Two short shafts pass the drive of a robot's last axis through its wrist, and both are to be the same part. Measure down from the crossing point of the bevel gears' axes.

From 18 to 30 sits a bevel gear: 16 mm bore, 53.5 mm over its teeth, 4 × 4 × 10 key. For one of the two, a lip seal, 56 × 72 × 8, is already in the housing from 50 to 58 when the shaft, gear fitted, is pushed up through it. Two angular contact bearings, 30 × 62 × 16, stand back to back from 66 to 98. A spur gear with a 25 mm bore and the same key size follows, from 98 to 118; its hub must clamp both inner rings.

Torque peaks at 35 N m, with 500 N on the spur teeth. Speeds reach 4,030 rpm, and 2,740 at the seal. Yearly need: 80.

What shapes this shaft is the seal. The bevel gear has to pass through it, so the land is 56 mm, larger than the gear's 53.5. It runs from 44 to 60, covers the lip's place, and has a 20° lead-in at the top for the lip to slide on. That lead-in is 5.5 mm long: it starts at 52 mm across, as seal makers ask on a shaft of this size, and ends at 49.5, still above the seal. One of 2.5 mm would start at 54.2 mm, and the lip could catch on its edge. At 2,740 rpm the lip rubs at 8 m/s, so the land is induction hardened and ground.

The rest is 42CrMo4 bar, hardened and tempered, then turned. A 36 mm shoulder at 66 stops the bearings, whose seat is ground to 30.01. That seat ends at 97.5, half a millimetre inside the second ring, so the spur gear's hub presses on the ring and not on the shaft.

Both gear seats are ground for a shrink fit and have key seats. The 16 mm tip is the weakest place, with 71 MPa round its key. An M5 thread there takes a retaining screw.

The model, in OpenSCAD:

```openscad
/* Idler shaft. */

$fn = 96;

eps = 0.01;

PITCH = 0.8;  // M5
SHRUNK = 0.026;
LIGHT = 0.01;
LEAD = 0.5;
LEAD_ANGLE = 20;
LIP_LEAD = 5.5;  // the lead-in starts at 52 across, so that the seal's lip slides on
IDLER_SEAL = 56;
IDLER_SEAT = [66, 98];
IDLER_TIP = 17.95;
IDLER_GEAR_AT = 103;
IDLER_LAND = [44, 60];
IDLER_END = IDLER_GEAR_AT + 15;
SHORT_KEY = [4, 4, 10];
IDLER_KEYS = [[SHORT_KEY, 24, 5.6], [SHORT_KEY, IDLER_GEAR_AT + 8, 10.1]];  // key, middle, floor

function lead_rise(long) = long * tan(LEAD_ANGLE);

// Revolves the lathe piece about z, with a lead-in on every edge that stands out.
module turned() {
    tip = (16 + SHRUNK) / 2;
    collar = 36 / 2;
    land = IDLER_SEAL / 2;
    seat = (30 + LIGHT) / 2;
    gear = (25 + SHRUNK) / 2;
    gear_from = IDLER_SEAT[1] - 0.5;

    rotate_extrude()
        polygon([
            [0, IDLER_TIP],
            [tip - LEAD, IDLER_TIP],
            [tip, IDLER_TIP + LEAD],
            [tip, 30],
            [collar - LEAD, 30],
            [collar, 30 + LEAD],
            [collar, IDLER_LAND[0]],
            [land - lead_rise(LIP_LEAD), IDLER_LAND[0]],
            [land, IDLER_LAND[0] + LIP_LEAD],
            [land, IDLER_LAND[1] - LEAD],
            [land - LEAD, IDLER_LAND[1]],
            [collar, IDLER_LAND[1]],
            [collar, IDLER_SEAT[0] - LEAD],
            [collar - LEAD, IDLER_SEAT[0]],
            [seat, IDLER_SEAT[0]],
            [seat, gear_from - LEAD],
            [seat - LEAD, gear_from],
            [gear, gear_from],
            [gear, IDLER_END - LEAD],
            [gear - LEAD, IDLER_END],
            [0, IDLER_END]
        ]);
}

// A tapped hole that runs up from the origin, with the drill's point at its end.
module tapped(screw, length) {
    wide = screw / 2;
    r = (screw - PITCH) / 2;
    depth = length + 3 * PITCH;

    rotate_extrude()
        polygon([
            [0, -eps],
            [wide, -eps],
            [wide, length],
            [r, length],
            [r, depth],
            [0, depth + 0.6 * r]
        ]);
}

module key_outline(key, middle = 0) {
    hull()
        for (side = [-1, 1])
            translate([0, middle + side * (key[2] - key[0]) / 2])
                circle(d = key[0]);
}

module key_seats(keys) {
    for (k = keys)
        translate([k[2], 0, 0])
            rotate([90, 0, 90])
                linear_extrude(k[0][1])
                    key_outline(k[0], k[1]);
}

module idler_shaft() {
    difference() {
        turned();
        translate([0, 0, IDLER_TIP])
            tapped(5, 9);
        key_seats(IDLER_KEYS);
    }
}

idler_shaft();
```
